This part retains a pair of angular-contact bearings on a 16 mm ball screw. The outer rings are 32 mm in diameter and stand 0.5 mm proud of their housing. The inner rings, up to 20.2 mm across, turn with the screw, which passes out through the part. The housing's face is 60 mm square about the screw's axis, with M4 threads on a 36 mm square. A base plate lies 30 mm below the axis.

The screw can pull the bearings outwards with 5 kN, and that load must go through this part. On half of them the outer face also takes a flat self-adhesive stop ring, 30 mm inside and 42 mm outside, which a moving yoke meets at the end of its stroke. Nothing else may stand out there. We use 12 a year.

Only the outer ring may be touched. The bore is therefore 26 mm: it clears the turning inner ring by 2.9 mm all round and leaves a 3 mm band pressing on the outer ring. With the rings proud by 0.5 mm, the cap bears on them and not on the housing, so tightening always clamps the bearings.

The body is 50 mm square and 10 mm thick, milled from 6061 in two set-ups. It stays 5 mm clear of the base plate. The screws bend the cap over the proud rings even when nothing pulls, so their tightening sets the stress. Tighten them to 2 N m: each M4 screw then clamps with about 2.5 kN, twice its 1.25 kN share of the pull, and the rings stay clamped. For bending, half the clamping force is 5 kN, and the screws lie about 9 mm outside its centre. That gives 44 N m across the 24 x 10 mm left beside the bore, or 110 MPa, under half of the 240 MPa at which 6061-T6 yields.

The screw heads sit in counterbores 8 mm wide and 5 mm deep, so nothing stands out. Their inner edges are 21.5 mm from the axis, just outside the stop ring, which keeps a whole flat to stick to.

CAD program (build123d, mm):

```python
"""Bearing cap."""

from build123d import *

HOUSING_BORE = 26
CAP_W, CAP_T, CAP_SINK, CAP_PITCH = 50, 10, 5, 36
CLEAR = {3: 3.4, 4: 4.5, 5: 5.5, 6: 6.6, 8: 9, 10: 11, 12: 13.5}
X, Y, Z = Vector(1, 0, 0), Vector(0, 1, 0), Vector(0, 0, 1)
UNDER = (Align.CENTER, Align.CENTER, Align.MAX)
BOTH = (-1, 1)


def at(point, way=Z, along=None):
    """A place whose z points along way and whose x points along the other direction."""
    return Location(Plane(origin=point, z_dir=way, x_dir=along if along is not None else Y if abs(Vector(way).X) > 0.9 else X))


def level(points, z):
    return [(x, y, z) for x, y in points]


def square_of(a, b):
    return [(i * a / 2, j * b / 2) for i in BOTH for j in BOTH]


def holes(d, depth, points, way=Z):
    """Round holes in a face that looks along way."""
    with Locations(*[at(p, way) for p in points]):
        Cylinder(d / 2, depth, align=UNDER, mode=Mode.SUBTRACT)


def slab(length, width, thick, r, centre=(0, 0, 0), mode=Mode.ADD):
    with BuildSketch(Plane(origin=centre), mode=Mode.PRIVATE) as sketch:
        RectangleRounded(length, width, r)
    extrude(sketch.sketch, amount=thick, mode=mode)


with BuildPart() as cap:
    slab(CAP_W, CAP_W, CAP_T, 5)
    holes(HOUSING_BORE, CAP_T, [(0, 0, CAP_T)])
    holes(CLEAR[4], CAP_T, level(square_of(CAP_PITCH, CAP_PITCH), CAP_T))
    holes(8, CAP_SINK, level(square_of(CAP_PITCH, CAP_PITCH), CAP_T))

result = cap.part
```
